On a towed soil-survey platform, an inner frame slides up and down on vertical rods at the four corners. Each rod's upper end is held by a small portal on the side rail, and this part is the portal's leg on the side towards the middle of the machine. It stands on top of the rail, 130 mm along it from the rod. The rail is a steel box tube, 80 mm wide with 3 mm walls, and its corners are rounded to 6 mm, so the top is flat over the middle 68 mm. The leg carries one end of a horizontal steel box tube, 60 mm high, 80 mm wide and 3 mm thick, whose centre line lies 440 mm above the rail and ends over the leg. Soil drag can push the portal's head with 4.2 kN in any horizontal direction, shared with a second leg. The machine works outdoors in mud and rain, and four legs are needed a year.

The leg has to hold the head steady against 2.1 kN, its half of the push. I use the head's own section, 60 x 80 x 3 tube in S235, with the 80 mm side across the rail. Its side walls then stand over the rail's walls, and both tubes meet at the corner with equal outlines.

Across the rail the leg is a plain cantilever: 2.1 kN x 440 mm = 0.92 kN m, about 50 MPa. Along the rail the portal acts as a frame, and the stress is lower.

The foot is cut square for the rail. Over the rail's rounded corners this leaves a gap under the side walls, from 0.8 mm at their inner faces to 6 mm at their outer ones. These walls carry most of the bending across the rail, so the weld must fill that groove flush with them. The top is mitred at 45 degrees, so the head's open end is closed by the joint and needs no cap. The tube measures 440 mm on its axis, 470 on the long side and 410 on the short. It needs two saw cuts and no holes, and is welded at both ends and painted with the frame.

The model, in CadQuery:

```python
"""Portal upright."""

import cadquery as cq

PORTAL = (60, 80, 3, 6)
FRAME_TOP = 865
PORTAL_TOP = 1335
PORTAL_AXIS_Z = PORTAL_TOP - PORTAL[0] / 2

w, h, wall, r = PORTAL
length = PORTAL_AXIS_Z - FRAME_TOP

# Box section along z; the end cut passes through the axis at length, mitred 45 degrees about y.
bore = (
    cq.Workplane("XY")
    .rect(w - 2 * wall, h - 2 * wall)
    .extrude(length + w)
    .edges("|Z")
    .fillet(r - wall)
)
mitre = (
    cq.Workplane("XZ")
    .polyline([(-w, length - w), (w, length + w), (w, length + 2 * w), (-w, length + 2 * w)])
    .close()
    .extrude(h, both=True)
)

result = (
    cq.Workplane("XY")
    .rect(w, h)
    .extrude(length + w)
    .edges("|Z")
    .fillet(r)
    .cut(bore)
    .cut(mitre)
)
```
